This cover closes the servo's opening under a flying wing's right wing, and it also has to carry the servo. With the pushrod freed and one screw undone, both must come out together. In mm, x is outboard from the centre line, y aft from the nose and z up from the thrust line.

The servo lies on its side with its shaft at y = 192, z = 3.8, pointing outboard. Its case is 22.7 long. Its lugs, centred on y = 197.45, span 32.2 with holes 28 apart, and their outboard faces lie at x = 90.5. The arm turns at x = 102.85, hangs 18 below the shaft and swings 36.5 and 30 degrees.

The opening is 32.3 wide from the root at x = 88 to 96.5, then 33 wide to x = 115.5, and narrows to a point at 131.5. The wing's lower face is near z = -4. Two tabs under it, at y = 178 and 215, leave 1 mm for the inner corners. A screw post stands at x = 136.5, y = 197.

The pushrod pulls or pushes with 4 N, 13 from the shaft. It lands on grass. 150 a year.

Carrying the servo on its own cover means that one screw frees both. The cover is a PLA print: a 0.8 mm plate that follows the wing's lower face and overlaps the opening by 1 to 3 mm at its sides. Its inner corners slide in behind the two tabs, and a rounded ear at the outer end takes the screw in a 2.5 mm hole.

Two posts stand on the plate, outboard of the servo's lugs. Each is 4.6 mm thick and 6 mm deep, with a 1.8 mm pilot hole for a 2.2 mm tapping screw. The servo's torque of 4 × 13 = 52 N mm is a pair of forces of 1.9 N at the holes, 28 mm apart.

The arm hangs through a slot of 8 x 21.5 mm, long enough for its full swing. A 10 mm wide way runs from the slot to the plate's inner edge. Through it the servo slides onto its posts with the arm already on. Printed with its outer face down, the curved plate needs thin supports under its edges, which rise by less than 1 mm. The posts stand upright on it and need none.

The model, in CadQuery:

```python
"""Right servo cover. It is drawn as a left one and mirrored, so it lies at negative x: the brief's outboard x with its sign changed."""

import math
import cadquery as cq

GAP = 0.3                   # between prints that slide
ROOT_X = 88
TIP_X = 374.5
LEAD_Y, CHORD_Z = 153, 1.5
ROOT_CHORD, TIP_CHORD = 160, 101.5
TRAIL_THICK = 0.9
MH45 = [(0, 0, 0), (0.6, 1.1, -0.76), (1.5, 1.9, -1.2), (4.6, 3.5, -2.1), (9.4, 4.86, -2.83), (15.7, 5.86, -3.26),
        (27.6, 6.52, -3.32), (41.6, 6.11, -2.88), (56.6, 4.77, -2.2), (71.4, 2.8, -1.48), (84.8, 1.03, -0.84),
        (94.7, 0.13, -0.36), (100, 0, 0)]


def smooth(points):
    """A fair curve through (station, value) points that never overshoots them."""
    ts, vs = zip(*points)
    steps = [b - a for a, b in zip(ts, ts[1:])]
    rates = [(b - a) / h for a, b, h in zip(vs, vs[1:], steps)]
    inner = [3 * (g + h) / ((g + 2 * h) / p + (2 * g + h) / q) if p * q > 0 else 0
             for p, q, g, h in zip(rates, rates[1:], steps, steps[1:])]
    slopes = [rates[0], *inner, rates[-1]]

    def value(t):
        k = min(max(sum(s <= t for s in ts) - 1, 0), len(steps) - 1)
        h, u = steps[k], (t - ts[k]) / steps[k]
        return ((1 + 2 * u) * vs[k] + u * h * slopes[k]) * (1 - u) ** 2 + ((3 - 2 * u) * vs[k + 1] + (u - 1) * h * slopes[k + 1]) * u * u
    return value


section_height = smooth([(-math.sqrt(s / 100), low / 100) for s, _, low in MH45[:0:-1]] + [(math.sqrt(s / 100), up / 100) for s, up, _ in MH45])


def chord(x):
    return ROOT_CHORD + (TIP_CHORD - ROOT_CHORD) * (x - ROOT_X) / (TIP_X - ROOT_X)


def wing_z(x, y, side):
    """Height of the wing's upper (1) or lower (-1) face."""
    share = min((y - LEAD_Y) / chord(x), 1)
    return CHORD_Z + chord(x) * section_height(side * math.sqrt(share)) + side * share * TRAIL_THICK / 2


SPAR_Y = 229
WEBS_Y = (165, 197, SPAR_Y, 258)
SERVO_Y, SERVO_Z = 192, 3.8
SERVO_LONG = 22.7
SERVO_SHAFT = 5.9
SERVO_HOLES = 28
SERVO_LUG = 2.5
SERVO_LUGS = 32.2
SERVO_MID = SERVO_LONG / 2 - SERVO_SHAFT
SERVO_BAY_Y = SERVO_Y + SERVO_MID
SERVO_POST = 6
POST_END = ROOT_X + SERVO_LUG + SERVO_POST
ARM_X = 102.85
COVER_Y, COVER_END, COVER_THICK, COVER_SCREW_X = (178, 215), 135, 0.8, 136.5
PILOT_D, SCREW_HOLE_D = 1.8, 2.5    # for 2.2 mm tapping screws


def make_left_servo_cover():
    y0, y1 = COVER_Y
    x0, screw_y = ROOT_X + GAP, WEBS_Y[1]

    def strip(x):
        ys = [y0 - 2 + (y1 - y0 + 4) * k / 6 for k in range(7)]
        inner, outer = [[cq.Vector(x, y, wing_z(x, y, -1) - step) for y in ys] for step in (0.05, 0.05 + COVER_THICK)]
        return cq.Wire.assembleEdges([
            cq.Edge.makeSpline(inner),
            cq.Edge.makeLine(inner[-1], outer[-1]),
            cq.Edge.makeSpline(outer[::-1]),
            cq.Edge.makeLine(outer[0], inner[0]),
        ])

    skin = cq.Workplane(obj=cq.Solid.makeLoft([strip(ROOT_X - 1), strip(COVER_END + 8)], True))

    arm_room = cq.Workplane("XY", origin=(ARM_X, SERVO_Y, -8)).rect(8, 21.5).extrude(8).edges("|Z").fillet(2)
    arm_slot = cq.Workplane("XY", origin=(ARM_X - 10, SERVO_Y, -8)).rect(20, 10).extrude(8)
    screw_hole = cq.Workplane("XY", origin=(COVER_SCREW_X, screw_y, -8)).circle(SCREW_HOLE_D / 2).extrude(8)
    outline = (
        cq.Workplane("XY", origin=(0, 0, -8))
        .polyline([(x0, y0), (COVER_END, y0), (COVER_END, screw_y - 9), (COVER_END + 5.5, screw_y - 4), (COVER_END + 5.5, screw_y + 4),
                   (COVER_END, screw_y + 9), (COVER_END, y1), (x0, y1)])
        .close()
        .extrude(8)
        .edges("|Z").filter(lambda e: e.Center().x > ARM_X).fillet(4)
        .cut(arm_room)
        .cut(arm_slot)
        .edges("|Z").filter(lambda e: abs(abs(e.Center().y - SERVO_Y) - 5) < 0.01).fillet(1.5)
        .cut(screw_hole)
    )
    cover = skin.intersect(outline)

    for way in (1, -1):     # the posts for the servo's lugs
        ys = [SERVO_BAY_Y + way * out for out in (SERVO_LONG / 2 + 0.15, SERVO_LUGS / 2)]
        post = (
            cq.Workplane("YZ", origin=(ROOT_X + SERVO_LUG, 0, 0))
            .polyline([(y, wing_z(POST_END, y, -1) - COVER_THICK / 2) for y in ys] + [(y, SERVO_Z + 2.6) for y in ys[::-1]])
            .close()
            .moveTo(SERVO_BAY_Y + way * SERVO_HOLES / 2, SERVO_Z)
            .circle(PILOT_D / 2)
            .extrude(SERVO_POST)
            .edges("|X and >Z").fillet(1)
        )
        cover = cover.union(post)
    return cover


left = make_left_servo_cover()

result = left.mirror("YZ")
```
